This shaft carries a drive gear at one end and a sliding rubber impeller at the other. Positions are in mm from the engine's mounting face, outward positive.

- Gear: steel, 16 H6 plain bore from -34.9 to -10, chamfered 0.5, hub at least 23 across. It is pressed on after the bearing and butts against it.
- Bearing: 17 bore, inner ring 24.4 across, from -10 to 7.5; the shaft must stop it at 7.5.
- Seals: 16 mm running diameter from 13 to 20 and from 26.5 to 31. A standard 1 mm retaining ring for 16 mm shafts, at 24.55 to 25.55, takes seal thrust.
- Impeller insert: 5/8 in spline, 14 teeth, 24/48 pitch, 30°, from 47.5 to 72.3.
- The shaft enters through the seal at 13, impeller end first.
- Loads: 4 N m; 360 N sideways at 59.9.
- Sea water at one end, engine oil at the other. Yearly need: 1,000.

Sea water reaches the impeller end, so the shaft is phosphor bronze, turned from bar, with a hobbed spline and ground seats.

A 21 × 2.5 mm collar stops the bearing at 7.5 mm. Everything outward of the collar stays within 16 mm, so the shaft can pass the seal.

The gear's plain bore leaves only friction to drive it. The seat is 16.045 h6, at least 0.023 mm tight. With 0.003 mm lost to smoothing, a 23 mm hub gives about 59 MPa, and 22.9 mm of contact at a friction of 0.06 carries 33 N m against 4. A 1.5 mm taper leads the gear on.

Before the spline the shaft drops to a 12.3 mm neck, where the hob runs out. The side load has a 23 mm lever there: 360 × 23 / 183 = 45 MPa, which bronze carries. A 25° ramp from neck to seal seat leads the seals on. The spline's teeth and the sharp edges of the retaining ring's groove could still cut the lip of the seal at 13 mm, so a thin fitting sleeve must cover both while the shaft goes through. The retaining ring's groove is 15.2 mm across and 1.1 mm wide.

The model, in FreeCAD:

```python
"""Shaft."""

import math
import FreeCAD as App
import Part
from FreeCAD import Vector

EDGE = 0.5
FLOOR_X = 42.6
RIM_X = 75.5
GASKET_T = 0.25
GASKET_SQUEEZE = 0.04
COVER_X = RIM_X + GASKET_T - GASKET_SQUEEZE  # the screws squeeze the gasket by a sixth
WEAR_T = 1.52
CAM_X = FLOOR_X + WEAR_T
IMPELLER_W = 31.85
IMPELLER_X = (CAM_X + COVER_X - IMPELLER_W) / 2  # squeezed evenly between wear plate and cover
RECESS_L = 3.5
INSERT_L = IMPELLER_W - 2 * RECESS_L
INSERT_X = IMPELLER_X + RECESS_L
BEARING_D = 17
BEARING_W = 17.5
BEARING_X = -10
SHOULDER_X = BEARING_X + BEARING_W
SEAL_L = 8
CARBON_L = 3
CERAMIC_L = 5
SEAL_X = FLOOR_X - SEAL_L - 0.05  # the case ends just under the wear plate
CERAMIC_X = SEAL_X - CARBON_L - CERAMIC_L
WASHER_T = 1
SHAFT_RING_T, SHAFT_GROOVE_D, SHAFT_GROOVE_W = 1, 15.2, 1.1  # DIN 471 16 x 1
SHAFT_RING_X = CERAMIC_X - WASHER_T - SHAFT_RING_T
GEAR_X = -34.9
GEAR_BORE = 16
SHAFT_D, GEAR_SEAT_D, BEARING_SEAT_D = 16, GEAR_BORE + 0.045, BEARING_D + 0.01  # all ground h6; the keyless gear has an H6 bore and drives by its fit
COLLAR_D, COLLAR_L = 21, 2.5
SPLINE_MODULE, SPLINE_ANGLE, SPLINE_TEETH = 25.4 / 24, 30, 14  # 5/8 in ANSI B92.1, 24/48 pitch, side fit
SPLINE_D, SPLINE_BORE_ROOT = (SPLINE_MODULE * (SPLINE_TEETH + k) for k in (1, 1.35))
SPLINE_TOOTH, SPLINE_ROOT = math.pi * SPLINE_MODULE / 2, 12.36  # the hob cuts the root deeper than the standard's 12.7
SPLINE_LEAD = 2
RUNOUT_D, RUNOUT_R = 12.3, 1.5  # room for the hob to run out
RAMP_X, RAMP_ANGLE = 33, 25  # leads the seals on to their seats
RUNOUT_X = RAMP_X + (SHAFT_D - RUNOUT_D) / 2 / math.tan(math.radians(RAMP_ANGLE))
SPLINE_X, SHAFT_END_X = INSERT_X - RUNOUT_R, INSERT_X + INSERT_L - 0.5
LEAD_L = 1.5  # lead-in of the press fits


def polar(r, angle):
    return Vector(r * math.cos(math.radians(angle)), r * math.sin(math.radians(angle)), 0)


def tangent_arc(start, tangent, end):
    """Arc from start to end that leaves start along the unit vector tangent."""
    chord = end - start
    bisector = tangent + chord * (1 / chord.Length)
    middle = start + bisector * (chord.Length / bisector.dot(bisector))
    return Part.Arc(start, middle, end).toShape()


def involute_teeth(module, teeth, pressure_angle, tooth, root_d, tip_d):
    """Outline of teeth that are tooth thick on the pitch circle, with one on +x."""
    angle, pitch_r, root, tip = math.radians(pressure_angle), module * teeth / 2, root_d / 2, tip_d / 2
    base = pitch_r * math.cos(angle)

    def half(r):
        roll = math.acos(min(base / r, 1))
        return math.degrees(tooth / (2 * pitch_r) + math.tan(angle) - angle - math.tan(roll) + roll)

    start = max(base, root)
    radii = [start + (tip - start) * k / 4 for k in range(5)]
    foot = half(start) + (math.degrees(0.2 * module / root) if root < base else 0)
    edges = []
    for k in range(teeth):
        a, b = 360 * k / teeth, 360 * (k + 1) / teeth
        flanks = []
        for side in (-1, 1):
            involute = Part.BSplineCurve()
            involute.interpolate([polar(r, a + side * half(r)) for r in radii])
            flanks.append([involute.toShape()])
            if root < base:
                flank = a + side * half(base)
                flanks[-1].append(tangent_arc(polar(base, flank), polar(-1, flank), polar(root, a + side * foot)))
        edges.extend(reversed(flanks[0]))
        edges.append(Part.Arc(polar(tip, a - half(tip)), polar(tip, a), polar(tip, a + half(tip))).toShape())
        edges.extend(flanks[1])
        edges.append(Part.Arc(polar(root, a + foot), polar(root, (a + b) / 2), polar(root, b - foot)).toShape())
    return Part.Wire(edges)


SHAFT_FRONT = [
    (COLLAR_D / 2, SHOULDER_X + COLLAR_L), (SHAFT_D / 2, SHOULDER_X + COLLAR_L), (SHAFT_D / 2, RAMP_X), (RUNOUT_D / 2, RUNOUT_X),
    (RUNOUT_D / 2, INSERT_X), (SPLINE_D / 2, INSERT_X), (SPLINE_D / 2, SHAFT_END_X - SPLINE_LEAD), (SPLINE_D / 2 - SPLINE_LEAD, SHAFT_END_X)]
SHAFT_BACK = [
    (GEAR_SEAT_D / 2 - EDGE, GEAR_X), (GEAR_SEAT_D / 2, GEAR_X + LEAD_L), (GEAR_SEAT_D / 2, BEARING_X),
    (BEARING_SEAT_D / 2, BEARING_X + LEAD_L / 2), (BEARING_SEAT_D / 2, SHOULDER_X), (COLLAR_D / 2, SHOULDER_X)]

profile = [(0, GEAR_X), *SHAFT_BACK, *SHAFT_FRONT, (0, SHAFT_END_X), (0, GEAR_X)]
outline = Part.makePolygon([Vector(r, 0, z) for r, z in profile])
shaft = Part.Face(outline).revolve(Vector(0, 0, 0), Vector(0, 0, 1), 360)
runout_edges = [
    e for e in shaft.Edges
    if not e.Degenerated and isinstance(e.Curve, Part.Circle) and abs(e.Curve.Radius - RUNOUT_D / 2) < 1e-4]
shaft = shaft.makeFillet(RUNOUT_R, runout_edges)

ring_groove = Part.makeCylinder(SHAFT_D, SHAFT_GROOVE_W, Vector(0, 0, SHAFT_RING_X)).cut(
    Part.makeCylinder(SHAFT_GROOVE_D / 2, SHAFT_GROOVE_W, Vector(0, 0, SHAFT_RING_X)))

teeth = Part.Face(
    involute_teeth(SPLINE_MODULE, SPLINE_TEETH, SPLINE_ANGLE, SPLINE_TOOTH, SPLINE_ROOT, SPLINE_BORE_ROOT)
).extrude(Vector(0, 0, SHAFT_END_X - SPLINE_X))
tooth_gaps = Part.makeCylinder(SHAFT_D, SHAFT_END_X - SPLINE_X).cut(teeth)
tooth_gaps.translate(Vector(0, 0, SPLINE_X))

result = shaft.cut(ring_groove).cut(tooth_gaps).removeSplitter()
Part.show(result)
```
